Eight M8 screws tie a robot's shoulder reducer to an aluminium hub. Fully tightened, their heads would sink into the aluminium, so something has to go between.

- Screws: eight M8 by 20, heads 13 mm across, equally spaced on a 42 mm circle about the joint axis.
- Tightening: 37 N m, about 23 kN in each screw.
- Hub: 6061-T6, yield about 276 MPa, with 9 mm clearance holes and a flat face 92 mm across.
- The reducer's threads begin 8 mm below that face and are 12 mm deep; at least 8 mm must be engaged.
- The joint reverses under load, up to 217 N m, and must not settle.
- Quantity: 400 a year.

Directly under a head, 23 kN acts on a ring of 13 mm outside and 9 mm inside, or 69 mm². That is about 330 MPa, more than the hub can bear. A steel layer 1.5 mm thick spreads the load to roughly 16 mm across, which brings it down to about 170 MPa.

Neighbouring screws are also 16 mm apart, so separate washers of that size would almost touch. One ring is simpler to fit and cannot leave a washer out. It runs from 25 to 57 mm diameter, 2 mm past the heads inside and 1 mm outside, with eight 9 mm holes.

The thickness leaves 20 − 8 − 1.5 = 10.5 mm of thread engaged. C45 is harder than the aluminium and cuts cleanly by laser. Tumbling takes off burrs that would dent the hub, and the ring is then blackened.

The part in CadQuery (millimetres):

```python
"""J2 pressure ring."""

import cadquery as cq

CLEAR = {3: 3.4, 4: 4.5, 5: 5.5, 6: 6.6, 8: 9}
HEAD = {3: 5.5, 4: 7, 5: 8.5, 6: 10, 8: 13}
PRESSURE_RING = 1.5  # steel under the heads of reducer screws that would bear on aluminium

count, circle, thread, phase = 8, 42, 8, 22.5

result = (
    cq.Workplane("XY")
    .circle((circle + HEAD[thread]) / 2 + 1)
    .circle((circle - HEAD[thread]) / 2 - 2)
    .polarArray(circle / 2, phase, 360, count)
    .circle(CLEAR[thread] / 2)
    .extrude(PRESSURE_RING)
)
```
